This part joins cylinder, reservoir, pump and valves of a 12 tonne jack, holds oil at 640 bar, and stands on a flat carriage with two M8 screws, 44 mm to either side of the cylinder's axis and 36 mm behind. From that axis and the underside, the 50 mm bore cylinder seats 21.5 mm up with an M62 × 1.5 thread and a 55 mm O-ring; the 86 mm reservoir shell sits at 34 mm on a gasket of 79 mm bore; the pump barrel, M20 × 1.5, seats 60 mm to the right at 37 mm. An 8 mm pin, 26.7 mm behind the pump and 21.2 mm up, holds two links 9 mm apart that pull up with 4,300 N. Inlet, outlet and release balls are 6 mm, the overload ball is 2.5 mm and the M10 release screw faces the user; 4,000 a year, for damp garages.

So many seats and passages in one pressure-tight piece call for a casting. I choose ductile iron, sand cast, because it stands the pull at the link and the shock of pumping better than grey iron. It has 2° of draft, 1.5 to 2 mm fillets, and 2.5 mm of stock on underside and top.

A 20 mm floor under the cylinder leaves depth for 4 mm passages. They are straight, and the two drilled from the right are plugged. Those to the reservoir rise on a 36 mm radius, between the cylinder's 31 mm and the gasket's 39.5 mm.

Oil under the cylinder's foot lifts it with 64 MPa × 430 mm² = 27.5 kN, held by 10 mm of thread. 

A block carries the pump, and a lug, 6.8 mm thick at the pin, fits between the links. Round-backed bosses carry the release valve at the front and the overload valve behind. The three 6 mm ball seats are lapped, and paint covers the outside.

The model, in build123d:

```python
"""Jack base."""

from math import cos, radians, sin, sqrt, tan
from build123d import *

M8_HOLE = 9
BASE_LEFT, BASE_RIGHT, BASE_W, BASE_T, BASE_R, DRAFT, CAST_R = -53, 70, 102, 8, 8, 2, 2
BASE_H, COLLAR_D, COLLAR_TOP_D, STOCK = 38, 97, 93, 2.5
PUMP_X, BLOCK_X, BLOCK_W, BLOCK_R = 60, 78, 34, 6
LUG_T, LUG_R, PORT_BOSS, PORT_CROWN, PORT_BLEND = 8.5, 9, 22, 9, 1.5
RIB_ROWS = ((7, 63, 9), (21, 45, 5))  # ribs to the front corners: height, reach and width
SCREW_X, SCREW_Y, SPOT_D, SPOT_Z = 44, 36, 14, 6  # two M8 screws with nuts hold the jack down
FLOOR_Z, SEAT_Z, SEAT_D = 20, 34, 86.4  # floors of cylinder and reservoir
RECESS_D = 55.2
RECESS = 1.5
OIL_Z, OIL_D, RISER_R = 8, 4, 36  # oil passages, and the circle on which they enter the reservoir
SUCTION_Y, DELIVERY_Y, OUTLET_X, DRAIN_Y = -4.5, 6.5, 10, -15
STRAINER_D = 5
STRAINER_SEAT = 5
POCKET_D = 8
BALL_SEAT_Z = 12.5
CLIP_D = 8.4
CLIP_SLOT = 0.9
CLIP_Z = 18.4
PORT_D, PORT_THREAD = 7.5, 10  # sealing bore and thread of both valve ports
RELEASE_Z, RELEASE_Y, RELEASE_SEAT_Y, RELEASE_PITCH, RELEASE_TAP = 13, -62, -28, 1.5, 10.5
RELIEF_X = 22
RELIEF_Y = 60
RELIEF_SEAT_Y = 12
RELIEF_TAP = 18.5
RELIEF_D = 1.5
PLUG_D, PLUG_PITCH, PLUG_L = 8, 1, 8  # DIN 906: M8x1 in the passages, M10x1 over the overload screw
POINT = tan(radians(31))  # slope of a drill's point
FINE = 1.5
UNDERCUT = 2.5
CYLINDER_D = 62
CYLINDER_Z = FLOOR_Z + RECESS
BARREL_H = 23.5
BARREL_THREAD = 20
BARREL_SPIGOT = 13.5
WASHER_T, WASHER_SEAT_D, WASHER_Z = 1.5, 24.2, BASE_H - 1  # a recess centres and confines the copper ring
BARREL_Z = WASHER_Z + WASHER_T
SHOULDER = 20
PIVOT_HOLE = 8.3
LEVER = 27
DROOP = 9
PIVOT_Z = BARREL_Z + BARREL_H + SHOULDER
LINK_L = 65
LINK_Y = LEVER * cos(radians(DROOP))
LINK_Z = PIVOT_Z + LEVER * sin(radians(DROOP)) - LINK_L
SIDES = (-1, 1)
CHECKS = [(PUMP_X, SUCTION_Y), (OUTLET_X, DELIVERY_Y)]  # inlet and outlet valve
SUCTION_X = sqrt(RISER_R**2 - SUCTION_Y**2)
RISERS = [(SUCTION_X, SUCTION_Y, OIL_Z), (PUMP_X, DELIVERY_Y, OIL_Z), (RELIEF_X, sqrt(RISER_R**2 - RELIEF_X**2), OIL_Z),
          (0, -RISER_R, RELEASE_Z), (0, DRAIN_Y, RELEASE_Z)]
JACK_SCREWS = [(s * SCREW_X, SCREW_Y) for s in SIDES]
RELEASE_PORT, RELIEF_PORT = ((0, RELEASE_Y, RELEASE_Z), (0, 1, 0)), ((RELIEF_X, RELIEF_Y, OIL_Z), (0, -1, 0))
SUCTION_PORT, DELIVERY_PORT = PLUG_PORTS = [((BLOCK_X, y, OIL_Z), (-1, 0, 0)) for y in (SUCTION_Y, DELIVERY_Y)]
TAPPED = [(*port, d - pitch, depth + 1.5 * pitch, d, pitch, depth) for port, d, pitch, depth in (  # mouth, way, core, depth, thread, pitch and tapped depth
    *[(port, PLUG_D, PLUG_PITCH, PLUG_L + 1.5) for port in PLUG_PORTS],
    (RELEASE_PORT, PORT_THREAD, RELEASE_PITCH, RELEASE_TAP), (RELIEF_PORT, PORT_THREAD, PLUG_PITCH, RELIEF_TAP))]
REAMED = [(*RELEASE_PORT, PORT_D, RELEASE_SEAT_Y - RELEASE_Y - (PORT_D - OIL_D) / 2 * POINT),
          (*RELIEF_PORT, PORT_D, RELIEF_Y - RELIEF_SEAT_Y - (PORT_D - RELIEF_D) / 2 * POINT),
          ((SUCTION_X, SUCTION_Y, SEAT_Z), (0, 0, -1), STRAINER_D, STRAINER_SEAT)]
PASSAGES = [(*SUCTION_PORT, OIL_D, BLOCK_X - SUCTION_X + 2), (*DELIVERY_PORT, OIL_D, BLOCK_X - OUTLET_X + 2),
            (*RELEASE_PORT, OIL_D, DRAIN_Y - RELEASE_Y + 2), (*RELIEF_PORT, RELIEF_D, RELIEF_Y - DELIVERY_Y)]
LUG_HOLE = ((PUMP_X + LUG_T / 2, LINK_Y, LINK_Z), (-1, 0, 0), PIVOT_HOLE, LUG_T + 0.5)
CUT = Mode.SUBTRACT
UP = (Align.CENTER, Align.CENTER, Align.MIN)


def rod(d, z0, z1, mode=Mode.ADD):
    with Locations((0, 0, z0)):
        Cylinder(d / 2, z1 - z0, align=UP, mode=mode)


def drilled(at, way, d, depth, thread=0, pitch=0, tapped=0):
    with BuildPart() as hole:
        rod(d, -1, depth)
        with Locations((0, 0, depth)):
            Cone(d / 2, 0, d / 2 * POINT, align=UP)
        if thread:
            rod(thread, -1, tapped)
    add(Plane(at, z_dir=way) * hole.part, mode=CUT)


def pad(x0, x1, width, top, corner):
    """A drafted block of the casting."""
    with BuildPart() as block:
        with BuildSketch(Plane.XY.offset(-STOCK)):
            with Locations(((x0 + x1) / 2, 0)):
                RectangleRounded(x1 - x0, width, corner)
        extrude(amount=top + STOCK, taper=DRAFT)
    return block.part


def boss(width, z, rise, reach, crown):
    """A drafted, round-backed arm of the casting along +y, round an axis at height z."""
    with BuildPart() as arm:
        with BuildSketch(Plane.XZ) as section:
            with Locations((0, -STOCK)):
                Trapezoid(width, z + rise + STOCK, 90 - DRAFT, align=(Align.CENTER, Align.MIN))
            fillet(section.vertices().group_by(Axis.Y)[-1], crown)
        extrude(amount=-reach - 2)
        split(bisect_by=Plane((0, reach, z), z_dir=(0, -1, -tan(radians(DRAFT)))))
    return arm.part


def rib():
    with BuildPart() as web:
        for z, reach, width in RIB_ROWS:
            with BuildSketch(Plane.XY.offset(z)):
                Rectangle(reach, width, align=(Align.MIN, Align.CENTER))
        loft(ruled=True)
    return web.part


def base_casting():
    """The base as cast, with stock on its underside and top; each feature is filleted into the ones before it."""
    features = [pad(BASE_LEFT, BASE_RIGHT, BASE_W, BASE_T, BASE_R),
                pad(0, BLOCK_X + (OIL_Z + STOCK) * tan(radians(DRAFT)), BLOCK_W, BASE_H + STOCK, BLOCK_R),
                Pos(PUMP_X, 0) * boss(LUG_T, LINK_Z, LUG_R, LINK_Y + LUG_R, CAST_R),
                *[Rot(0, 0, turn) * rib() for turn in (-45, -135)]]
    ports = [Rot(0, 0, 180) * boss(PORT_BOSS, RELEASE_Z, PORT_BOSS / 2, -RELEASE_Y, PORT_CROWN),
             Pos(RELIEF_X, 0) * boss(PORT_BOSS, OIL_Z, PORT_BOSS / 2, RELIEF_Y, PORT_CROWN)]
    with BuildPart() as casting:
        with Locations((0, 0, -STOCK)):
            Cone(COLLAR_D / 2, COLLAR_TOP_D / 2, BASE_H + 2 * STOCK, align=UP)
        for group, radius in ((features, CAST_R), (ports, PORT_BLEND)):
            for feature in group:
                add(feature)
                fillet(casting.edges(Select.NEW).filter_by_position(Axis.Z, 0, BASE_H), radius)
    return casting.part


with BuildPart() as base:
    add(base_casting())
    Box(2 * COLLAR_D, 2 * COLLAR_D, BASE_H, align=UP, mode=Mode.INTERSECT)
    rod(SEAT_D, SEAT_Z, BASE_H, CUT)
    rod(CYLINDER_D, CYLINDER_Z, SEAT_Z, CUT)  # M62x1.5
    rod(CYLINDER_D + 0.4, CYLINDER_Z, CYLINDER_Z + UNDERCUT, CUT)
    rod(RECESS_D, FLOOR_Z, CYLINDER_Z, CUT)
    with Locations((PUMP_X, 0)):
        rod(WASHER_SEAT_D, WASHER_Z, BASE_H, CUT)
        rod(BARREL_THREAD, WASHER_Z - BARREL_SPIGOT, WASHER_Z, CUT)  # M20x1.5
        rod(BARREL_THREAD - FINE, FLOOR_Z, WASHER_Z, CUT)
    for x, y in CHECKS:
        drilled((x, y, FLOOR_Z), (0, 0, -1), POCKET_D, FLOOR_Z - BALL_SEAT_Z - (POCKET_D - OIL_D) / 2 * POINT)
        drilled((x, y, FLOOR_Z), (0, 0, -1), OIL_D, FLOOR_Z - OIL_Z)
        with Locations((x, y, CLIP_Z)):
            Cylinder(CLIP_D / 2, CLIP_SLOT, align=UP, mode=CUT)
    for x, y, z in RISERS:
        drilled((x, y, BASE_H), (0, 0, -1), OIL_D, BASE_H - z)
    for hole in (*TAPPED, *REAMED, *PASSAGES, LUG_HOLE):
        drilled(*hole)
    with Locations(*[(x, y, BASE_T) for x, y in JACK_SCREWS]):
        CounterBoreHole(M8_HOLE / 2, SPOT_D / 2, BASE_T - SPOT_Z, BASE_T)

result = base.part
```
